The upright frame of our reception robot needs a foot that joins its four steel tubes to the deck. Take the centre of the deck's top face as origin, y to the rear.

The tubes are 20 mm square with 2 mm walls and stand at x = ±75, y = ±40. Under the deck, posts with M6 threads wait at x = ±80, y = ±80. A control board of 100 x 80 mm sits at the centre, 10 mm above the deck; it must go in and out with the frame in place, and its plugs need room. Another board starts 95 mm behind the centre.

A visitor's push of 50 N, from any side, may act on the head, up to 1,330 mm above the deck. The frame is powder coated after the tubes are on. One per robot, 1,000 a year.

The push makes 50 x 1.33 = 66.5 N m at the foot. From front or rear the tubes take it at 80 mm spacing, 831 N per pair and 416 N each. From a tube's face to the nearest bolt is 30 mm, so the plate bends with 12.5 N m. Beside the opening it is 36 mm wide, and at 4 mm thickness that is 96 mm3 and 130 MPa, under the 235 MPa yield of S235 steel. The same steel welds readily to the tubes.

The outline is a square of 186 mm, which stays clear of the board behind. The middle is open, 114 x 110 mm, so the control board passes with 7 mm at each side and 15 mm at front and rear.

Four 6.6 mm holes take the M6 bolts. A hole of the same size lies under each tube as a vent, so that it doesn't trap air and liquid when the frame is coated. All of it is one flat laser cut.

The part in CadQuery (millimetres):

```python
"""Frame foot. Here z counts from the ground under the wheels: the deck's top face, the brief's origin, is at z = 170."""

import cadquery as cq

CLEAR = {2.2: 2.4, 2.5: 2.9, 2.9: 3.4, 3: 3.4, 4: 4.5, 5: 5.5, 6: 6.6}  # ISO 273 holes
DECK_Z = 168
DECK_T = 2
FOOT_BOLTS = 160
DECK = DECK_Z + DECK_T
CONTROL_BOARD = (100, 80)
POSTS = (150, 80)
FOOT_T = 4


def corners(a, b):
    return [(i * a / 2, j * b / 2) for j in (-1, 1) for i in (-1, 1)]


POST_FIX = corners(FOOT_BOLTS, FOOT_BOLTS)

base = cq.Workplane("XY", origin=(0, 0, DECK))

window = (
    base.rect(CONTROL_BOARD[0] + 14, CONTROL_BOARD[1] + 30)
    .extrude(FOOT_T)
    .edges("|Z")
    .fillet(8)
)

foot = (
    base.rect(FOOT_BOLTS + 26, FOOT_BOLTS + 26)
    .extrude(FOOT_T)
    .edges("|Z")
    .fillet(10)
    .cut(window)
)

# bolts, and a vent under each tube
holes = base.pushPoints(POST_FIX + corners(*POSTS)).circle(CLEAR[6] / 2).extrude(FOOT_T)

result = foot.cut(holes)
```
